- Carries a survey camera of up to 3 kg (30 N) under a drone, on rubber balls that keep rotor vibration out.
- Datum: plate centre, x forward.
- Four posts for the camera hang below, each held by an M4 screw from above, at (±60, ±60).
- The plate rests on four hollow balls, 18 mm across, at (±34, ±58). Each has a neck 11 mm across and 2 mm long that buttons into the plate.
- The balls stand on hangers with 14 mm flanges. If a ball tears, the camera must stay on the aircraft.
- The belly is 8 mm above the balls' tops, and bolt heads and ball lips need some of that.
- Leg sockets begin 77 mm in front of the centre and behind it.
- Rain and dust. 50 per year.

The balls' necks settle the thickness at 2 mm and the holes at 11 mm. The same holes give the safety catch, because a 14 mm hanger flange can't pass them.

Posts and balls sit near the edges, so the plate is a square frame of 136 mm, which stays at least 9 mm clear of the leg sockets. A 104 x 92 mm window takes out the middle, where no load runs. At a ball the frame is 22 mm wide, 11 of them hole. A quarter of the load, 7.5 N, acts 26 mm away at the post: 195 N mm on 11 x 2²/6 = 7.3 mm³, or 27 MPa. That is a tenth of the yield of 6061-T6 and leaves plenty for gusts.

It is flat and all its corners are round, so it is laser-cut. It is tumbled to take the burr off the holes that the soft necks pass, then anodised.

The part in FreeCAD (millimetres):

```python
"""Payload plate."""

import FreeCAD as App
import Part
from FreeCAD import Vector

THICK_SHEET = 2
PAYLOAD_SQUARE = 120
ISOLATORS = (68, 116)
ISOLATOR_HOLE = 11
CORNERS = [(1, 1), (-1, 1), (1, -1), (-1, -1)]


def grid(size):
    return [(sx * size[0] / 2, sy * size[1] / 2) for sx, sy in CORNERS]


def rounded_plate(length, width, radius):
    box = Part.makeBox(length, width, THICK_SHEET, Vector(-length / 2, -width / 2, 0))
    upright = [e for e in box.Edges if e.BoundBox.ZLength > THICK_SHEET / 2]
    return box.makeFillet(radius, upright)


plate = rounded_plate(PAYLOAD_SQUARE + 16, PAYLOAD_SQUARE + 16, 8)
cutouts = [rounded_plate(104, 92, 16)]
for x, y in grid((PAYLOAD_SQUARE, PAYLOAD_SQUARE)):
    cutouts.append(Part.makeCylinder(2.25, THICK_SHEET, Vector(x, y, 0)))
for x, y in grid(ISOLATORS):
    cutouts.append(Part.makeCylinder(ISOLATOR_HOLE / 2, THICK_SHEET, Vector(x, y, 0)))

result = plate.cut(cutouts)
Part.show(result)
```
